Where a drone's leg meets its skid, this fitting joins two 18 mm tubes at right angles. With the skid's axis as datum, the leg's end comes to 10.7 mm from it, and the leg has a 3.4 mm cross hole at 34 mm, parallel to the skid; the skid passes straight through and has a cross hole of the same size at the crossing, square to both tubes. The skid's axis runs 15 mm above the ground and the leg leans 18° from upright; a hard landing brings 294 N upward, outdoors in rain and grit, and the yearly need is 240.

Of the 294 N, 280 N runs along the leg and 91 N across it. I want the long part to go from tube to tube, not through the bolts. So the leg's bore stops 10.7 mm from the skid's axis, and a 1.5 mm web lies between the leg's end and the skid. The pressure there is about 5 MPa.

Two crossing bores with bosses are awkward to machine, so I print the tee in PA12. The bores are 18.3 mm, with flared mouths for easy entry.

The skid sleeve is 24 mm across and 44 mm long, and leaves 3 mm to the ground. The upright is 23 mm across and holds 37 mm of leg, about two diameters. Bosses of 9 mm stand just proud of both sleeves and give the bolt heads and nuts flat seats.

The model, in build123d:

```python
"""Skid tee."""

import math
from build123d import *

WAIST = 393
CLEAR = {3: 3.4, 4: 4.5}
BAY = 85
FLOOR_T = 2
FLOOR = WAIST - BAY / 2
UNDER = FLOOR - FLOOR_T
SPLAY = 18
LEG_L = 326
SKID_Z = 15
LEG_REACH = (UNDER - SKID_Z) / math.cos(math.radians(SPLAY))
LEG_SEAT = 14
TEE_D, TEE_L, TEE_H, TEE_BOLT, PRINTED_BORE = 24, 44, 48, 34, 18.3
TO_TAIL = Plane.YZ.location
SIDES = (Rot(0, 0, 0), Rot(0, 0, 180))
UP, DOWN = (Align.CENTER, Align.CENTER, Align.MIN), (Align.CENTER, Align.CENTER, Align.MAX)
CUT = Mode.SUBTRACT

with BuildPart() as tee:
    Cylinder(TEE_D / 2, TEE_L, rotation=(0, 90, 0))
    Cylinder(TEE_D / 2 - 0.5, TEE_H, align=UP)
    chamfer(tee.edges().filter_by(GeomType.CIRCLE), 1)
    bolts = Pos(0, 0, TEE_BOLT) * TO_TAIL, Rot(90, 0, 0)
    with Locations(*bolts):
        Cylinder(4.5, TEE_D + 1)
    Cylinder(PRINTED_BORE / 2, TEE_L, rotation=(0, 90, 0), mode=CUT)
    with Locations((0, 0, LEG_REACH - LEG_SEAT - LEG_L)):
        Cylinder(PRINTED_BORE / 2, TEE_H, align=UP, mode=CUT)
    with Locations(Pos(0, 0, TEE_H), *[side * Pos(TEE_L / 2, 0, 0) * TO_TAIL for side in SIDES]):
        Cone(PRINTED_BORE / 2 - 0.5, PRINTED_BORE / 2 + 0.5, 1, align=DOWN, mode=CUT)
    with Locations(*bolts):
        Hole(CLEAR[3] / 2)

result = tee.part
```
